In a drone's direct-drive motor, this part joins magnets, shaft and propeller, and turns with them at up to 3,700 rpm.

Heights are from one datum plane, on the rotor's axis:

- Shaft: 12.03 mm, with a 15 mm head whose underside is at 76. The upper bearing's inner ring, 15.8 mm outside, ends at 63.
- Magnet ring: steel, bore 100.6, outside 104, top at 62.5; the magnets inside it end at 57.
- Fixed parts below: windings out to radius 46 and up to 59.5; a bearing tower of radius 15 up to 66, in which a circlip over the upper bearing leaves radius 8.4 free.
- Propeller hub: flat foot 52 across at 76, four M4 screws at x ±10, y ±17.3. Its pivot bolts hang down to 70.2 at radius 44.
- Loads: 216 N upward, 9.3 N m.
- The windings need a flow of air through the motor, which nothing else drives.
- 4,000 a year; dust and spray.

Since nothing else moves the air, the bell has to be the fan. Sixteen vanes, 7 mm high, run out from radius 26 under a 2 mm top, and end 1 mm above the windings. A groove turned under the top opens 4 mm between them: (π × 95 − 16 × 2.4) × 4, or about 1,040 mm² of outlet. The vanes also carry the spigot for the magnets, and 9.3 N m is only some 12 N on each.

So many thin vanes mean a die casting, in A380. Spigot, bore and nose are turned in one chucking so that they run true. The ring presses on with 0.08 over a 5 mm spigot; aluminium inside steel tightens as it warms.

Lift goes from the hub's screws into a boss 54 across, and from its top face into the shaft's head. Outside the boss the top stays at 69.5, under the pivot bolts. The boss is cored from below.

The part in CadQuery (millimetres):

```python
"""Bell. Its vanes carry the spigot on which the magnet ring is pressed."""

import math
import cadquery as cq


def sin(angle):
    return math.sin(math.radians(angle))


def cos(angle):
    return math.cos(math.radians(angle))


MOTOR_D = 104
BEARING = (12, 24, 6)  # 6901
BEARING_Z = (32, 57)
RING_TO = 62.5
RING_BORE = 100.6
RING_PRESS = 0.08  # on the bell's spigot, which tightens as it warms; about 20 N m before the retaining compound
BELL_TOP, BELL_UNDER, BELL_SPIGOT, BELL_BOSS, BELL_BOSS_D, BELL_NOSE_D = 69.5, 67.5, 57.5, 76, 54, 14.6
BOSS_CORE, BOSS_SCREW_D = (10.5, 24.5, 73.5), 9  # it is cored from below, between these radii and to this height, round its screws' bosses
BELL_ROOM_D, VENT_FROM, VENT_D_FLOOR = 96.8, 63.5, 95  # a groove under the bell's top opens the skirt between the vanes
VANES, VANE_T, VANE_R, VANE_Z = 16, 2.4, 26, 60.5  # the fan draws about 6 L/s through the motor in hover: count, root, inner radius, lower edge
BELL_STOCK = 0.4
HUB_PCD = 40
HUB_BOLT_ANGLE = 60
HUB_BOLT_D = 4
BOTH = (1, -1)


def quartered(points):
    return [(sx * x, sy * y) for x, y in points for sx in BOTH for sy in BOTH]


def box_corners(x0, x1, y0, y1):
    return [(x0, y0), (x1, y0), (x1, y1), (x0, y1)]


def turned(profile):
    """The solid that a profile of (radius, place along the axis) sweeps out; a point's third number rounds that corner alone."""
    corners = [p[:2] for p in profile]
    sketch = cq.Sketch().polygon([*corners, corners[0]])
    for x, y, own in (p for p in profile if len(p) == 3):
        sketch = sketch.vertices(cq.selectors.NearestToPointSelector((x, y, 0))).fillet(own).reset()
    return cq.Workplane("XZ").placeSketch(sketch).revolve(360, (0, 0, 0), (0, 1, 0))


CIRCLIP_Z = BEARING_Z[1] + BEARING[2]
HUB_BOLTS = quartered([(HUB_PCD / 2 * cos(HUB_BOLT_ANGLE), HUB_PCD / 2 * sin(HUB_BOLT_ANGLE))])
BELL_SPIGOT_R = (RING_BORE + RING_PRESS) / 2


def boss_core():
    inner, outer, top = BOSS_CORE
    core = turned([(inner, BELL_UNDER), (outer, BELL_UNDER), (outer - 0.5, top, 1), (inner + 0.5, top, 1)])
    screw_boss = cq.Solid.makeCone(BOSS_SCREW_D / 2, BOSS_SCREW_D / 2 + 0.5, top - BELL_UNDER)
    screw_bosses = (
        cq.Workplane("XY", origin=(0, 0, BELL_UNDER))
        .pushPoints(HUB_BOLTS)
        .eachpoint(lambda loc: screw_boss.moved(loc), True)
    )
    return core.cut(screw_bosses)


def cast_bell():
    """Parted at its underside, with stock on rim, spigot, nose and boss, and in the bore."""
    r, spigot, boss = MOTOR_D / 2, BELL_SPIGOT_R + BELL_STOCK, BELL_BOSS + BELL_STOCK
    top = [(r + 0.3, RING_TO - 0.4), (r + 0.5, BELL_UNDER), (r + 0.4, BELL_TOP - 1.3), (r - 1, BELL_TOP), (BELL_BOSS_D / 2 + 0.3, BELL_TOP, 1.5), (BELL_BOSS_D / 2, boss), (BEARING[0] / 2 - 0.3, boss), (BEARING[0] / 2 - 0.7, BELL_UNDER)]
    nose = [(BEARING[0] / 2 - 0.4, CIRCLIP_Z - 0.4), (BELL_NOSE_D / 2, CIRCLIP_Z - 0.4), (BELL_NOSE_D / 2 + 0.4, BELL_UNDER, 0.8)]
    rim = [(BELL_ROOM_D / 2 - 0.6, BELL_UNDER), (BELL_ROOM_D / 2, BELL_SPIGOT), (spigot - 0.2, BELL_SPIGOT), (spigot, RING_TO - 0.4)]
    vane_length = RING_BORE / 2 - VANE_R
    vanes = (
        cq.Workplane("XY", origin=(0, 0, BELL_UNDER))
        .polarArray(VANE_R + vane_length / 2, 0, 360, VANES)
        .slot2D(vane_length, VANE_T)
        .extrude(VANE_Z - BELL_UNDER, taper=3)
    )

    def at_vane_root(edge):
        c = edge.Center()
        return abs(c.z - BELL_UNDER) < 1e-4 and VANE_R - 1 < math.hypot(c.x, c.y) < BELL_ROOM_D / 2 - 1

    return (
        turned([*top, *nose, *rim])
        .union(vanes)
        .edges()
        .filter(at_vane_root)
        .fillet(0.8)
        .cut(boss_core())
    )


BELL_SPIGOT_PROFILE = [(BELL_SPIGOT_R - 0.4, BELL_SPIGOT), (BELL_SPIGOT_R, BELL_SPIGOT + 0.4), (BELL_SPIGOT_R, RING_TO), (MOTOR_D / 2, RING_TO), (MOTOR_D / 2, BELL_TOP - 0.6)]

bore = BEARING[0] / 2
bell = (
    cast_bell()
    .cut(turned([*BELL_SPIGOT_PROFILE, (MOTOR_D / 2 + 1, BELL_TOP), (MOTOR_D / 2 + 1, BELL_SPIGOT)]))
    .cut(turned(box_corners(VENT_D_FLOOR / 2, MOTOR_D, VENT_FROM, BELL_UNDER)))
    .cut(turned([(0, CIRCLIP_Z - 1), (10, CIRCLIP_Z - 1), (10, CIRCLIP_Z), (bore, CIRCLIP_Z), (bore, BELL_BOSS - 0.3), (bore + 0.3, BELL_BOSS), (0, BELL_BOSS)]))
    .cut(cq.Workplane("XY", origin=(0, 0, BELL_BOSS)).circle(BELL_BOSS_D).extrude(1))
)

# a thread stands at its major diameter
result = (
    bell.copyWorkplane(cq.Workplane("XY", origin=(0, 0, BELL_BOSS)))
    .pushPoints(HUB_BOLTS)
    .hole(HUB_BOLT_D)
)
```
